- Travels inside a pedal's jaw, winds two springs as the rider turns a screw, and shows the setting.
- Datum: the jaw's pivot axis; heights are square to the jaw's roof.
- Screw: M4, fore and aft, 7.4 mm up.
- Roof: underside at 12.7 mm, top at 14.9 mm, with a lengthwise window 3.6 mm wide.
- Spring legs: two, 1.9 mm wide, centred 3.95 mm either side of the screw. They push up and forward from below with up to 150 N each, and meet the plate's rear edge 9.5 mm up.
- Travel: that edge moves from 1.8 to 5.4 mm behind the pivot. The rear end must be a firm stop; the tail's inner face is 8.8 mm behind the pivot.
- It may not turn with the screw.
- Mud, water. 120,000 a year.

This is a small piece with a thread, two wings and a pointer, wanted 120,000 times a year. Metal injection moulding gives that shape in one shot, in 42CrMo4. It sinters on its flat face, is tapped M4 and zinc-plated.

The plate is 2 mm thick and 11 mm wide at the wings, which covers both spring legs. The wings' undersides are 9.5 mm up, and their tops slide under the roof with 0.05 mm to spare, so the roof takes the springs' upward push.

A pointer 2.6 mm wide rises through the window, flush with the roof's top. It shows the setting, while the wings' flat tops, close under the roof, stop the plate turning.

Two millimetres of thread is too little for an M4. A collar adds 3.4 mm toward the tail, making 5.4 mm, and meets the tail as the stop at the firm end: 5.4 + 3.4 = 8.8 mm. It is 5.6 mm wide, to pass between the legs.

The model, in FreeCAD:

```python
"""Nut plate. Its wings press the springs' inner legs, its pointer runs in the jaw's window, its collar stops on the tail.

Y is the height above the jaw's pivot axis. Z starts at the plate's rear face, which travels, and points to the tail.
"""

import FreeCAD as App
import Part
from FreeCAD import Vector

PLAY = 0.05
SCREW_D = 4
JAW_T = 2.2
JAW_H = 14.9
ADJUST_Z = 7.4
PLATE_T = 2
POINTER_W = 2.6
NUT_R, COLLAR_L, WING_X, WING_Z = 2.8, 3.4, 5.5, 9.5
COLLAR = [(NUT_R, 3.8, 2), (NUT_R, 11.2, 1)]
PLATE_TOP = JAW_H - JAW_T - PLAY
PLATE = [COLLAR[0], (NUT_R, WING_Z, 0.3), (WING_X, WING_Z, 0.5), (WING_X, PLATE_TOP, 1.3),
         (POINTER_W / 2, PLATE_TOP, 0.3), (POINTER_W / 2, JAW_H, 0.8)]


def rounded(corners, height):
    """The solid on an outline, each upright edge rounded by its corner's radius."""
    points = [Vector(x, y, 0) for x, y, r in corners]
    body = Part.Face(Part.makePolygon(points + points[:1])).extrude(Vector(0, 0, height))
    for x, y, r in corners:
        middle = Vector(x, y, height / 2)
        edge = min(body.Edges, key=lambda e: e.CenterOfMass.distanceToPoint(middle))
        body = body.makeFillet(r, [edge])
    return body


def both_sides(corners):
    """A whole outline from its right half."""
    return corners + [(-x, y, r) for x, y, r in reversed(corners) if x]


plate = rounded(both_sides(PLATE), -PLATE_T).fuse(rounded(both_sides(COLLAR), COLLAR_L))
screw_hole = Part.makeCylinder(SCREW_D / 2, PLATE_T + COLLAR_L, Vector(0, ADJUST_Z, -PLATE_T))
plate = plate.cut(screw_hole).removeSplitter()

result = plate
Part.show(result)
```
